A serving robot's drive wheel trails on an arm, and this pin is the arm's pivot.
- The fork has two 7 mm cheeks, 32 mm apart inside and 46 mm over the outside, with 12 mm reamed holes in line.
- Between them the arm turns on two plastic bushes of 12.04 mm bore, 12 mm long, whose middles are 19.6 mm apart.
- The arm swings 6° each way, all day.
- The wheel runs 70 mm to one side of the arm. With half the loaded robot on it, it tilts the arm with up to 40 N m across the pin.
- The pin goes in from the wheel's side and must come out for service. There is 60 mm of room beyond the cheek on that side, and 20 mm beyond the other.
- It sits 48 mm above a floor that is mopped.
- 4,000 a year.

The tilting load decides whether a plain 12 mm pin is enough. The cheeks' middles are 39 mm apart, so each pushes with 40,000 / 39 = 1,026 N, 9.7 mm from the nearest bush's middle. That bends the pin with about 10 N m, or 59 MPa on a 168 mm³ section, well within annealed stainless steel.

Grade 303 turns cleanly and resists rust near a wet floor, so the running surface needs no plating that could wear into the bushes. The pin is turned from bar in one chucking, which keeps head, shank and groove true to each other.

The shank is 11.96 mm, for a free fit in bushes and fork. A 15 × 3 mm head stops it on the wheel's side. On the other side a 9 mm groove, 1.3 mm wide, takes a standard clip that comes off without special tools. Head to groove is 46.4 mm, 0.4 mm more than the cheeks measure, and the 1.1 mm thick clip can shift another 0.2 mm in its groove, so the pin has 0.6 mm of end play. The tip has a 1 mm chamfer to find the second bush.

The model, in FreeCAD:

```python
"""Pivot pin. The head's underside is z = 0; the groove takes a DIN 6799 clip."""

import FreeCAD as App
import Part
from FreeCAD import Vector

PIN_D = 12
PIN_PLAY = 0.04
PIN_HEAD = (15, 3)
PIN_GROOVE = (9, 1.3)
FORK_W = 32
FORK_T = 7
PIN_GRIP = FORK_W + 2 * FORK_T + 0.4
PIN_L = PIN_GRIP + 4.5


def turned(rows):
    """A profile of rows (radius, z) revolved about z."""
    points = [Vector(x, 0, z) for x, z in rows]
    face = Part.Face(Part.makePolygon(points + points[:1]))
    return face.revolve(Vector(0, 0, 0), Vector(0, 0, 1), 360)


r, (head, high), (groove, wide) = (PIN_D - PIN_PLAY) / 2, PIN_HEAD, PIN_GROOVE
pin = turned([(0, -high), (head / 2, -high), (head / 2, 0), (r, 0), (r, PIN_GRIP), (groove / 2, PIN_GRIP), (groove / 2, PIN_GRIP + wide), (r, PIN_GRIP + wide),
              (r, PIN_L - 1), (r - 1, PIN_L), (0, PIN_L)])

result = pin
Part.show(result)
```
